Each end of a robot's front axle is held by one of these upright plates, and the wheels with their axle must come out from below for replacement. The 11.96 mm axle lies 28.5 mm above the floor pan on which the plate stands and 66 mm ahead of a 4 mm cross rib, 76 mm high; it reaches 12 mm past the plate's inner face and has a flat underneath and a vertical 5.5 mm hole, 5 mm outside that face, for an M5 × 20 screw whose head seats 4.5 mm below the axle's centre. Beneath the axle the pan has an opening, 16 mm wide from front to rear, that runs right under the plate. The plate takes up to 630 N upward from the axle, without suspension, and 1,600 are needed a year.

Wheel load pushes the axle up, so I let it bear on the closed end of a slot that is open downward. The screw then holds only the weight of the wheels when the robot is lifted, and the axle drops out once it is undone.

The plate is laser-cut S235, 10 mm thick. The M5 thread runs up into its edge from the slot's end, with 2.5 mm of metal on each side. It is 13.5 mm deep, and the screw engages about 9.5 mm. Bearing pressure is low: with the 5.5 mm screw hole taken off, 630 N / 96 mm² = 6.6 MPa.

The slot is 12.2 mm wide, 0.24 mm more than the axle. The top edge slopes from 68 mm high at the rib down toward a nose rounded to 16 mm. The long straight rear and bottom edges are welded to rib and pan.

The part in CadQuery (millimetres):

```python
"""Fork plate. The axle bears on the end of a slot that is open downward.

x runs toward the robot's rear and y upward from the ground: the plate stands on the pan at y = 34 and meets the rib at x = -214.
"""

import cadquery as cq

OMNI_D = 125
OMNI_Y = -280
OMNI_Z = OMNI_D / 2
OMNI_AXLE_D = 12
AXLE_PLAY = 0.2
PAN_BOTTOM = 30
PAN_T = 4
PAN_TOP = PAN_BOTTOM + PAN_T
RIB_Y = -214
RIB_TOP = 110
FORK_T, FORK_NOSE = 10, 22

seat = OMNI_Z + (OMNI_AXLE_D - 0.04) / 2

plate = (
    cq.Workplane("XY")
    .polyline([
        (OMNI_Y - FORK_NOSE - 10, PAN_TOP),
        (RIB_Y, PAN_TOP),
        (RIB_Y, RIB_TOP - 8),
        (OMNI_Y - FORK_NOSE, OMNI_Z + FORK_NOSE),
    ])
    .close()
    .extrude(FORK_T)
    .edges(cq.selectors.NearestToPointSelector((OMNI_Y - FORK_NOSE, OMNI_Z + FORK_NOSE, FORK_T / 2)))
    .fillet(16)
)

slot = (
    cq.Workplane("XY", origin=(OMNI_Y, PAN_TOP, 0))
    .slot2D(2 * (seat - PAN_TOP), OMNI_AXLE_D + AXLE_PLAY, 90)
    .extrude(FORK_T)
)

bore = (
    cq.Workplane("XZ", origin=(OMNI_Y, OMNI_Z, FORK_T / 2))
    .circle(5 / 2)
    .extrude(-(seat + 13.5 - OMNI_Z))
)

result = plate.cut(slot).cut(bore)
```
